- Job: pass a locknut's clamping force to the inner rings of a ball screw's thrust bearings.
- Datum: the outer face of the second bearing. Distances run toward the motor.
- Screw journal: 12 mm diameter, plain for the first 6 mm, then threaded M12 x 1 up to 20 mm.
- Inner ring: 12 mm bore, about 17.1 mm outside. Only this ring may be touched.
- A fixed cap with a 23 mm bore surrounds the journal from 0 to 3 mm.
- Locknut: 8 mm long, 22 mm across its corners. It must sit wholly on the thread and clear of the cap.
- Axial load up to 2,145 N, turning at 2,100 rpm.
- Enclosed and dry; 60 pieces a year.

Without a spacer the locknut would start at the bearing face, with only its last 2 mm on the thread and its corners 0.5 mm from the fixed cap. A ring 8 mm long puts the whole nut on the thread, 5 mm clear of the cap, and ends it 4 mm before the thread does.

The outside is 16.5 mm, just under the inner ring's 17.1 mm, so the ring presses on nothing that stands still. It leaves 3.2 mm all round in the cap. The bore is 12.1 mm and slides over journal and thread. The section is 99 mm², so 2,145 N makes 22 MPa. The nut's clamping force adds to that: with 5,000 N of it the ring carries 72 MPa, about a third of what 303 yields at.

What matters is that the end faces are parallel, since a skewed ring would bend the journal as the nut is tightened. It is therefore turned and bored from 303 bar, parted off, and faced parallel.

CAD program (CadQuery, mm):

```python
"""Y spacer."""

import cadquery as cq

BALL_SCREWS = {
    "Y": dict(d=16, lead=10, length=592, journal=12, end=10, fixed_d=28, free_d=26, free_w=8, clip=1.0, bed=38, free_t=12, buffer=(15, 30),
              nut_z=-169, nut_d=28, nut_l=57, flange=48, flats=40, circle=38, screw=5, buffer_at=(32, 0)),
    "Z": dict(d=12, lead=4, length=312, journal=10, end=8, fixed_d=26, free_d=22, free_w=7, clip=0.8, bed=62, free_t=10, buffer=(12, 8),
              nut_z=-92, nut_d=24, nut_l=40, flange=40, flats=30, circle=32, screw=4, buffer_at=(0, -23)),
}
SPACER_L = 8

axis = "Y"

journal = BALL_SCREWS[axis]["journal"]
ring = (
    cq.Workplane("XY")
    .circle((journal + 4.5) / 2)
    .circle((journal + 0.1) / 2)
    .extrude(SPACER_L)
)

result = ring
```
